Inside a camera fork's arm, a soft 1.5 mm lead lies in a groove that is 1.5 wide and 1.3 deep. Each tilt of the camera tugs at it, so it must be held there without damage.

Take the tilt axis as datum, y rearward, and heights from the arm's face. The groove has two straight legs, at z ±12.5, running along y. Two M2 threads are ready at y 18.5, z ±6.5. A drum turning about the axis reaches out to radius 13. The chamber ends at z ±15.5. A free part of the same lead moves across at z 11.5 on one side, with its underside 1.75 above the face.

The space is dry. We build 150 crawlers a year, with one of these in each.

The lead stands 0.2 out of its groove, so a flat plate screwed down on the arm's face presses it by just that amount. The groove limits the squeeze, however hard the screws are tightened.

Acetal sheet is smooth and will not cut the lead's jacket. The outline is laser-cut, so it needs no tool.

The plate is 30 long and spans both legs of the groove, with 0.5 left to the chamber's wall at each end. It is 6 wide, from y 15.5 to 21.5, which keeps it 2.5 away from the drum. The corners are rounded to 1 mm.

Thickness is set by the free lead that passes above: 1.5 leaves 0.25 under it. Two 2.2 holes, 13 apart, take the M2 screws. Their heads lie between the legs, clear of the moving lead.

The part in OpenSCAD (millimetres):

```openscad
// Cable clamp. Presses the camera lead 0.2 into both legs of its groove.
//
// The brief's y is x here, its z is y, and heights from the arm's face are z.

$fn = 96;

CLEAR_2 = 2.2;
CLAMP_Y = 18.5;
CLAMP_W = 6;
CLAMP_T = 1.5;
CLAMP_SCREW = 6.5;
SHELL_ROOM = 15.5;
CLAMP_SCREWS = [for (s = [1, -1]) [CLAMP_Y, s * CLAMP_SCREW]];

module clamp_outline() {
    difference() {
        translate([CLAMP_Y, 0])
            offset(r = 1) offset(delta = -1)
                square([CLAMP_W, 2 * SHELL_ROOM - 1], center = true);
        for (p = CLAMP_SCREWS)
            translate(p) circle(d = CLEAR_2);
    }
}

linear_extrude(CLAMP_T) clamp_outline();
```
